A small haptic device stands on the finger pad on two legs. Each leg needs a soft end that rests on bare skin and sets the device's height for its wearer.

- Datum: centre of the leg's flat end face, which is 2.6 mm along the finger and at least 12 mm across it.
- A tenon stands 1.0 mm out of that face: a neck 8.5 × 1.2 mm and 0.4 long, then a barb that starts at 8.9 × 1.6 and tapers over 0.6.
- Load: 10.6 N, straight into the finger.
- A dealer must be able to alter the height by 0.4 mm either way, without special tools. It must then keep its shape on skin at up to 43 °C.
- Room: 2.6 mm along the finger, 13 across, 2.5 below the leg.
- It can be pulled off and renewed.
- 200 a year.

Hot water needs no special tools. It calls for a thermoplastic that softens well above skin temperature and well below boiling. I choose a skin-safe, low-melting TPE that forms at 70 °C. A cured printing resin wouldn't soften and set again, so even 200 a year are moulded.

The block is 2.0 × 12.0 × 1.9 mm. Once it has sunk in past its rounded edges, 10.6 N presses on the skin with roughly 10.6 / 24 = 0.44 MPa. All edges that touch skin are rounded 0.6.

The socket is a plain slot, 8.3 × 1.0 mm, so a straight core pulls out of it. It is 0.2 smaller than the tenon's neck each way and has no undercut of its own: the elastomer stretches over the barb and closes behind it. At 1.1 mm deep it clears the tenon's end by 0.1, so the foot seats on the leg's face. That leaves 0.8 mm of sole to press thinner or pinch longer.

The room sets the block's thickness of 2.0 mm. The barb spreads the 0.5 mm walls to about 1.6 + 2 × 0.5 = 2.6 mm, which is all the room there is along the finger. Pressed the full 0.4 mm lower, the foot's 34 mm³ of TPE and the tenon's 10 make 44 mm³, and 2.6 × 13 × 1.5 mm holds 48 with its edges rounded. A block 2.4 mm thick would press more gently on the skin, but its walls would spread to 3.0 mm, which is 0.4 too wide. With the tenon it would fill 53 mm³, where the lowered room holds only 51, even with sharp edges.

CAD program (CadQuery, mm):

```python
"""Foot. Soft, low-melting pad, stretched over a leg's barbed tenon.

It sets the device's height for each wearer: dipped in water at 70 C, it is pressed lower or pinched higher, by up to 0.4, and cools
before it goes back on the skin."""

import cadquery as cq

TENON_T, TENON_W, TENON_H = 1.2, 8.5, 1.0
FOOT_T, FOOT_W, FOOT_H, FOOT_R, FOOT_GRIP = 2.0, 12.0, 1.9, 0.6, 0.2  # the barb spreads the thickness to the leg's 2.6

socket = cq.Workplane("XY").slot2D(TENON_W - FOOT_GRIP, TENON_T - FOOT_GRIP, 90).extrude(-TENON_H - 0.1)

foot = (
    cq.Workplane("XY", origin=(0, 0, -FOOT_H))
    .box(FOOT_T, FOOT_W, FOOT_H, centered=(True, True, False))
    .edges("|Z or <Z")
    .fillet(FOOT_R)
    .cut(socket)
)

result = foot
```
